- Job: upper body of a toy car, closing the chassis and showing its styling.
- Datum: ground and car's middle; y rearward, z up, mm.
- Lower body: meets at z 37. Screws, 2.2 mm, come up at (±11, -30.5) and (±10, 63), heads at z 50.5, tips at 58.5. Their posts end at z 53, each with a 4.8 mm nest for a boss, its floor at z 52.
- Axle bearings: 7 mm, y ±53.7, z 37, out to x 39.5; the upper halves are held here.
- Gearboxes: outer faces at x ±31.4, up to z 51.2; must be kept from moving outward.
- Bumper: seam through y -73 at z 49, leaning 4.5 degrees rearward as it rises.
- Speaker: 20 mm across, top at (0, -59.9, 52.5), resting loose on posts; must be heard.
- Two indicator lamps on the board below, at (±5.3, -44.5), seen through 2.5 mm light pipes.
- Deck trim: 2.4 mm pegs at (±15, -44) and (±19, -5).
- Waist collar, 25.2 mm, passes at y 16.
- Room: hubs at x ±39.8, tyres at ±41; a turning ring at z 69.6 above the waist.
- Load: 54 N on one wheel. 100,000 a year.

The shell has to clamp, cover and guide without carrying a wire, so that the car can be tested open. One ABS moulding drawn straight up does it, with a wall of 1.35 mm.

- Half collars 12 mm across close over the axle bearings, with two ribs beside each to keep the gearbox in.
- Four bosses, 4.6 mm at their face, stand at z 52. Their pilots are 9.3 deep, for 6.5 mm of thread.
- A ring comes down to the speaker's rim at z 52.5, and touches it without squeeze. If the first mouldings let the speaker buzz, the mould is cut 0.1 mm deeper there. Lugs before and behind it stop the speaker sliding off its posts. Three slots, 1 mm wide, let the sound out.
- The light pipes' holes are 0.04 mm under size, so the pipes hold by their taper.
- The deck trim lies in a shallow bed, and the skin follows it inside to keep the wall even.
- The shoulders are set back beside each tyre, and each flank has a stepped scoop. Both are styling, and the inside follows them too.

The model, in CadQuery:

```python
"""Body shell."""

import math
import cadquery as cq

WALL = 1.5
PLAIN_WALL = 1.35
RELIEF = 0.5  # depth of the panels and creases in a skin
DRAFT, SHUT_OFF = 0.6, 4.5  # degrees: on ribs, bosses and core pins; where the halves of a mould shut on each other
FIT = 0.15  # play of a peg in its hole
PEG_D = 2.4
SCREW_D = 2.2
PILOT_D = 1.8
BOSS_D = 4.6
MODULE = 0.6
MESH_PLAY = 0.1
SECOND = (36, 12)
LARGE_IDLER = 36
SMALL_IDLER = 27
AXLE_GEAR = 40
FACE = 3.2
TIER = 3.4
GEAR_FLOOR = 2.4  # first plane of gears, from the gearbox's back


def apart(a, b):
    """Centre distance of two gears."""
    return MODULE * (a + b) / 2 + MESH_PLAY


def polar(centre, reach, angle):
    return centre[0] + reach * math.cos(math.radians(angle)), centre[1] + reach * math.sin(math.radians(angle))


def both(*places):
    """Each place on the right and on the left."""
    return [(side * x, *rest) for x, *rest in places for side in (-1, 1)]


def tier(k):
    return GEAR_FLOOR + k * TIER


CASE_X = 17.5
CASE_SHEET = 1
CASE_DEPTH = tier(2) + FACE + 0.5
CASE_TOP = CASE_DEPTH + CASE_SHEET
LARGE_U = apart(SECOND[1], LARGE_IDLER)
SMALL_U = LARGE_U + apart(LARGE_IDLER, SMALL_IDLER)
AXLE_Y = SMALL_U + apart(SMALL_IDLER, AXLE_GEAR)  # half the wheelbase
BEARING_D = 7  # the gearbox's axle bearing, which the body's collar holds
WHEEL_R = 37
AXLE_Z = WHEEL_R
DECK = [(-85, 30, 45, 4), (-78, 34, 50.5, 4.5), (-70, 35.5, 55.5, 5), (-57, 35.5, 59, 5.5), (-44, 35.8, 62, 5), (-31, 37.5, 64.5, 4.5),
        (-16, 38.7, 66.5, 4.2), (0, 38.7, 67.5, 4), (16, 38.7, 68, 4), (31, 37.5, 68, 4), (44, 35.8, 68, 4), (56, 35.5, 66.5, 4.2),
        (66, 35, 61, 4.5), (75, 33, 51, 4.5)]
UPPER_ENDS = [(AXLE_Z, -82.5, 72.5), (75, -80.5, 70.5)]  # height, nose, tail
NOSE_BOW = 6
TAIL_BOW = 3
ENDS_HALF = 45
BUMPER_Y, BUMPER_SEAM_Z, SEAM = -73, 49, 0.1  # the bumper's seam leans, and stands at that y at that height
COLLAR_D, COLLAR_ROOT, COLLAR_X = 12, 34.3, 39.5
SCOOP, SCOOP_Y, SCOOP_RUN_OUT = [(28.4, 70), (32.2, 55.6), (33.6, 55.2), (34.8, 49.8), (47, 47.5)], (-27, -17, -1, 12.5), 7
ARCH_X, ARCH_Y, ARCH_R, ARCH_SWEEP, ARCH_TOP, ARCH_LEAN = 25.2, 46, 14, 62, 68, 12
ARCH_FLOORS = {-1: [(24, (23, 61.6), (31.2, 57.8), (33.5, 53)), (55, (23, 57.6), (30.6, 54.8), (33.4, 51.6)), (69.5, (23, 54.6), (30.6, 52), (33.2, 47.6))],
               1: [(24, (23, 64), (31, 59), (33.5, 53)), (55, (23, 63), (30.2, 58), (33.4, 51.6)), (66, (23, 58.6), (30.2, 54.2), (33.2, 48))]}
ARCH_SILL = [(33.7, 44.6), (48, 44)]
NOSE_PANEL, NOSE_TAB = [(10, -54.5), (16, BUMPER_Y), (15, -86)], (4.5, -68.5)  # the tab: half width, rear end
SOUND_SLOTS, SLOT_W = [(-61.5, 5.4), (-64, 7.8), (-66.5, 10.4)], 1  # y, length
PANEL_EDGE = [(17, -53), (20.3, -50), (22.7, -42.5), (24.7, -30), (25.3, -12), (24, 16)]
PANEL_PEGS = both((15, -44, 58), (19, -5, 62))
PANEL_WINDOW = 29, 25, -13.5  # in the shell under the panel: width, length, middle
LAMP_HOLES = both((5.3, -44.5))
PIPE_D = 2.5
PIPE_FOOT = 40.3
PIPE_BOSS = 56
PIPE_SEAT = 59.8
PIPE_HEAD = (4, 1)
PIPE_GRIP = 0.04
SHELL_SCREWS, SHELL_SEAT_Z = both((11, -30.5), (10, 63)), 50.5
LENS_H = 7.5
SPEAKER_Y = -59.9
SPEAKER_Z = 52.5
SPEAKER_D = 20
SPEAKER_OPEN = 16.8
SPEAKER_RIM = 1
SPEAKER_LUG_W, SPEAKER_LUG_REACH, SPEAKER_PLAY = 1.2, 12.1, 0.45
WAIST_Y = 16
NECK_D = 22
RUN = 0.2


def posts(places, d, root, tip):
    """Round bosses or core pins along z, d across at their tips and wider toward their roots."""
    reach = abs(tip - root)
    way = cq.Vector(0, 0, math.copysign(1, root - tip))
    wide = d / 2 + reach * math.tan(math.radians(DRAFT))
    return cq.Workplane().newObject([cq.Solid.makeCone(d / 2, wide, reach, cq.Vector(x, y, tip), way) for x, y in places])


def pilots(places, mouth, end):
    """Tapered blind holes along z, in which tapping screws form their thread; they have their size one diameter in."""
    return posts(places, PILOT_D - 2 * (abs(end - mouth) - SCREW_D) * math.tan(math.radians(DRAFT)), mouth, end)


def drafted(outline, root, tip, draft=DRAFT):
    """An outline on the xy plane drawn from level root to level tip, narrowing on its way."""
    prism = outline.extrude(abs(tip - root), taper=draft)
    return (prism if tip > root else prism.mirror("XY")).translate((0, 0, root))


def block(x0, x1, y0, y1, root, tip, draft=DRAFT):
    """A rib or pocket with these sizes at its root."""
    return drafted(cq.Workplane().polyline([(x0, y0), (x1, y0), (x1, y1), (x0, y1)]).close(), root, tip, draft)


def twins(*parts):
    """These solids and their mirror images on the other side."""
    solids = [solid for part in parts for solid in part.solids().vals()]
    return cq.Workplane().newObject([*solids, *(solid.mirror("YZ") for solid in solids)])


def ruled(rings):
    """A solid with straight sides from each ring of edges to the next."""
    sides = [cq.Face.makeRuledSurface(p, q) for a, b in zip(rings, rings[1:]) for p, q in zip(a, b)]
    caps = [cq.Face.makeFromWires(cq.Wire.assembleEdges(ring)) for ring in (rings[0], rings[-1])]
    return cq.Solid.makeSolid(cq.Shell.makeShell([*caps, *sides]))


def rounded(corners, setback):
    """The edges of a polygon whose corners are rounded off by setback, but for those of its closing side."""
    edges, start = [], corners[0]
    for a, b, c in zip(corners, corners[1:], corners[2:]):
        enter, leave = b + (a - b).normalized() * setback, b + (c - b).normalized() * setback
        edges += [cq.Edge.makeBezier([start, enter]), cq.Edge.makeBezier([enter, b, leave])]
        start = leave
    return [*edges, cq.Edge.makeBezier([start, corners[-1]]), cq.Edge.makeBezier([corners[-1], corners[0]])]


def inward(points, depth):
    """A line of points (x, z) that runs down a flank, moved depth into the body."""
    normals = [cq.Vector(b[1] - a[1], a[0] - b[0], 0).normalized() for a, b in zip(points, points[1:])]
    mitres = [(m + n) * (1 / (1 + m.dot(n))) for m, n in zip([normals[0], *normals], [*normals, normals[-1]])]
    return [(x + depth * mitre.x, z + depth * mitre.y) for (x, z), mitre in zip(points, mitres)]


def arch(y, half, mid, top, fullness, lean=0):
    """An outline across the body at y, from (half, mid) over (0, top) to (-half, mid): an ellipse at fullness 2, nearly square at 6."""
    rise, steps = top - mid, 14
    turns = [(math.cos(k * math.pi / 400), round(math.sin(k * math.pi / 400), 9) ** (2 / fullness)) for k in range(401)]
    fine = [cq.Vector((half - lean * rise * s) * math.copysign(abs(c) ** (2 / fullness), c), y, mid + rise * s) for c, s in turns]
    run = [0]
    for a, b in zip(fine, fine[1:]):
        run.append(run[-1] + (b - a).Length)
    points = [fine[0]]
    for k in range(1, steps):
        s = run[-1] * k / steps
        i = sum(r <= s for r in run) - 1
        points.append(fine[i] + (fine[i + 1] - fine[i]) * ((s - run[i]) / (run[i + 1] - run[i])))
    points.append(fine[-1])
    ways = [cq.Vector(-lean, 0, way).normalized() * (run[-1] / steps) for way in (1, -1)]
    return cq.Edge.makeSpline(points, tangents=ways, parameters=list(range(steps + 1)), scale=False)


def end_walls(depth):
    """What lies between the bowed nose and tail of the chassis, depth inside them."""
    low, high = UPPER_ENDS
    slopes = [abs((q - p) / (high[0] - low[0])) for p, q in zip(low[1:], high[1:])]
    rings = []
    for (z, *ends), drop in zip(UPPER_ENDS, (0.3, 1)):
        z -= drop * depth
        nose, tail = (end + sign * depth * (math.hypot(1, slope) - drop * slope) for end, sign, slope in zip(ends, (1, -1), slopes))
        front = cq.Edge.makeThreePointArc(cq.Vector(-ENDS_HALF, nose + NOSE_BOW, z), cq.Vector(0, nose, z), cq.Vector(ENDS_HALF, nose + NOSE_BOW, z))
        back = cq.Edge.makeThreePointArc(cq.Vector(ENDS_HALF, tail - TAIL_BOW, z), cq.Vector(0, tail, z), cq.Vector(-ENDS_HALF, tail - TAIL_BOW, z))
        rings.append([front, cq.Edge.makeLine(front.endPoint(), back.startPoint()), back, cq.Edge.makeLine(back.endPoint(), front.startPoint())])
    return ruled(rings)


def hull(depth=0):
    """The chassis above the axles, depth inside its skin."""
    sections = []
    for k, (y, half, top, fullness) in enumerate(DECK):
        a, b = DECK[max(k - 1, 0)], DECK[min(k + 1, len(DECK) - 1)]
        across, down = (depth * math.hypot(1, (b[i] - a[i]) / (b[0] - a[0])) for i in (1, 2))
        edge = arch(y, half - across, AXLE_Z - 2, top - down, fullness, lean=0.03)
        sections.append(cq.Wire.assembleEdges([edge, cq.Edge.makeLine(edge.endPoint(), edge.startPoint())]))
    return cq.Workplane(obj=cq.Solid.makeLoft(sections)).intersect(end_walls(depth))


def behind_bumper(play=0):
    """All behind the bumper's leaning seam."""
    y, z, lean = BUMPER_Y + play, BUMPER_SEAM_Z, math.tan(math.radians(SHUT_OFF)) * 80
    side = [(y - lean, z - 80), (150, z - 80), (150, z + 80), (y + lean, z + 80)]
    return cq.Workplane("YZ", origin=(-80, 0, 0)).polyline(side).close().extrude(160)


def collars(within):
    """The four half collars that hold the gearboxes' bearings, and beside each two ribs that keep the gearbox in."""
    rod = cq.Workplane("YZ", origin=(COLLAR_ROOT, 0, AXLE_Z)).circle(COLLAR_D / 2).extrude(COLLAR_X + 1 - COLLAR_ROOT)
    half = rod.intersect(block(0, COLLAR_X, -10, 10, AXLE_Z, AXLE_Z + 10, 1))
    ribs = [block(CASE_X + CASE_TOP - 0.05, COLLAR_X, y - 1, y + 1, AXLE_Z + 28, AXLE_Z).intersect(within)
            for axle in (-AXLE_Y, AXLE_Y) for y in (axle - COLLAR_D / 2 + 1.4, axle + COLLAR_D / 2 - 1.4)]
    return twins(*ribs, *(half.translate((0, y, 0)) for y in (-AXLE_Y, AXLE_Y)))


def collar_bores():
    start = CASE_X + CASE_TOP - 1
    bores = cq.Workplane("YZ", origin=(start, 0, AXLE_Z)).pushPoints([(-AXLE_Y, 0), (AXLE_Y, 0)]).circle((BEARING_D + 0.05) / 2)
    return twins(bores.extrude(COLLAR_X + 1 - start))


def flank_section(y, points, depth, out=0, lean=0):
    """All that lies over and outside a line down the flank."""
    line = inward(points, depth)
    return [cq.Vector(x + out, y + lean * (z - AXLE_Z), z) for x, z in ((line[0][0], 75), *line, (line[-1][0], 75))]


def scoop(depth):
    """A long hollow with a ledge, which curves out at both ends."""
    start, front, rear, end = (y + way * depth / 2 for y, way in zip(SCOOP_Y, (-1, -1, 1, 1)))
    section = flank_section(start, SCOOP, depth, SCOOP_RUN_OUT)
    path = (
        cq.Workplane(origin=(section[0].x - SCOOP_RUN_OUT, 0, section[0].z))
        .moveTo(SCOOP_RUN_OUT, start)
        .bezier([(0, (start + front) / 2), (0, front)], includeCurrent=True)
        .lineTo(0, rear)
        .bezier([(0, (rear + end) / 2), (SCOOP_RUN_OUT, end)], includeCurrent=True)
    )
    outline = cq.Wire.assembleEdges(rounded(section, 0.5))
    return cq.Workplane(obj=outline).toPending().sweep(path, normal=(0, 1, 0), transition="transformed")


def wheel_arch(end, depth):
    """The body's shoulder is set back beside a front (end -1) or rear (1) tyre, behind an edge that sweeps out to the flank."""
    bend = math.tan(math.radians(45 - ARCH_SWEEP / 2))
    corner = ARCH_X - depth, ARCH_Y - depth * bend
    setback = (ARCH_R + depth) * bend
    plan = (
        cq.Workplane()
        .moveTo(70, 90)
        .lineTo(corner[0], 90)
        .lineTo(corner[0], corner[1] + setback)
        .tangentArcPoint(polar(corner, setback, -ARCH_SWEEP), relative=False)
        .lineTo(*polar(corner, 80, -ARCH_SWEEP))
        .close()
    )
    sections = [flank_section(y + longer, [*points, *ARCH_SILL], depth, lean=0.02) for (y, *points), longer in zip(ARCH_FLOORS[end], (0, 0, depth))]
    over = cq.Workplane(obj=ruled([rounded(section, 1.2) for section in sections]))
    cut = over.intersect(drafted(plan, ARCH_TOP, AXLE_Z, ARCH_LEAN))
    return cut if end > 0 else cut.mirror("XZ")


def flank_hollows(depth=0):
    """The scoops and the four wheel arches, grown by depth."""
    return twins(scoop(depth), *(wheel_arch(end, depth) for end in ARCH_FLOORS))


def panel_outline(margin=0):
    edge = [(x - margin, y + (0 if k else min(margin, 0))) for k, (x, y) in enumerate(PANEL_EDGE)]
    r = edge[-1][0]
    return (
        cq.Workplane()
        .moveTo(0, edge[0][1])
        .lineTo(*edge[0])
        .tangentArcPoint(edge[1], relative=False)
        .spline(edge[2:], includeCurrent=True)
        .threePointArc(polar((0, WAIST_Y), r, 45), (0, WAIST_Y + r))
        .mirrorY()
    )


def upright(outline, low=AXLE_Z, high=80):
    return outline.extrude(high - low).translate((0, 0, low))


def upper_body():
    """Shell and bumper as one skin: the nose panel with its tab, and the bed of the deck panel."""
    nose = upright(cq.Workplane().polyline([*NOSE_PANEL, *((-x, y) for x, y in NOSE_PANEL[::-1])]).close(), AXLE_Z + LENS_H - 1)
    tab = block(-NOSE_TAB[0], NOSE_TAB[0], BUMPER_Y - 1, NOSE_TAB[1], AXLE_Z, 70).intersect(behind_bumper())
    backing = upright(panel_outline(-1), 50).cut(hull(PLAIN_WALL + 0.4))  # keeps the wall even
    return (
        hull()
        .union(nose.intersect(hull(-RELIEF)))
        .union(tab.intersect(hull(-RELIEF - 0.3)))
        .cut(upright(panel_outline(-0.15), 50).cut(hull(RELIEF)))
        .cut(hull(PLAIN_WALL).cut(flank_hollows(PLAIN_WALL)).cut(backing))
    )


boss_z = SHELL_SEAT_Z + WALL
mid_wall = hull(WALL / 2)

# holds the speaker down on its posts
speaker = [(0, SPEAKER_Y)]
inside = posts(speaker, SPEAKER_OPEN + 2.4, 65, SPEAKER_Z).cut(posts(speaker, SPEAKER_OPEN - 0.2, SPEAKER_Z, 66))
# a lug before and behind its rim keeps it on them
for start, tip in ((SPEAKER_D / 2 - SPEAKER_RIM, SPEAKER_Z), (SPEAKER_D / 2 + SPEAKER_PLAY, SPEAKER_Z - WALL)):
    lug = block(-SPEAKER_LUG_W / 2, SPEAKER_LUG_W / 2, start, SPEAKER_LUG_REACH, 65, tip)
    for angle in (0, 180):
        inside = inside.union(lug.rotate((0, 0, 0), (0, 0, 1), angle).translate((0, SPEAKER_Y, 0)))
inside = inside.union(posts(SHELL_SCREWS, BOSS_D, 70, boss_z))
for x, y, foot in PANEL_PEGS:
    inside = inside.union(posts([(x, y)], BOSS_D + 0.4, 70, foot))
inside = inside.union(posts(LAMP_HOLES, PIPE_HEAD[0] + 2.8, 70, PIPE_BOSS)).intersect(mid_wall)

shell = (
    upper_body()
    .intersect(behind_bumper(SEAM / 2))
    .union(inside)
    .union(collars(mid_wall))
    .cut(collar_bores())
    .cut(flank_hollows())
    .cut(pilots(SHELL_SCREWS, boss_z, boss_z + 9.3))
)
for x, y, foot in PANEL_PEGS:
    shell = shell.cut(posts([(x, y)], PEG_D + FIT, foot + 14, foot))
shell = (
    shell
    .cut(posts(LAMP_HOLES, PIPE_HEAD[0] + 1, 70, PIPE_SEAT))
    .cut(posts(LAMP_HOLES, PIPE_D - PIPE_GRIP, PIPE_SEAT, PIPE_FOOT))
    .cut(cq.Workplane(origin=(0, WAIST_Y, 60)).circle((NECK_D + RUN + 2 * WALL + 0.5) / 2).extrude(10))
)
for y, length in SOUND_SLOTS:
    shell = shell.cut(cq.Workplane(origin=(0, y, SPEAKER_Z)).slot2D(length, SLOT_W).extrude(20))
window = cq.Workplane(origin=(0, PANEL_WINDOW[2], SPEAKER_Z)).rect(*PANEL_WINDOW[:2]).extrude(20).edges("|Z").fillet(4)
shell = shell.cut(window)

result = shell
```
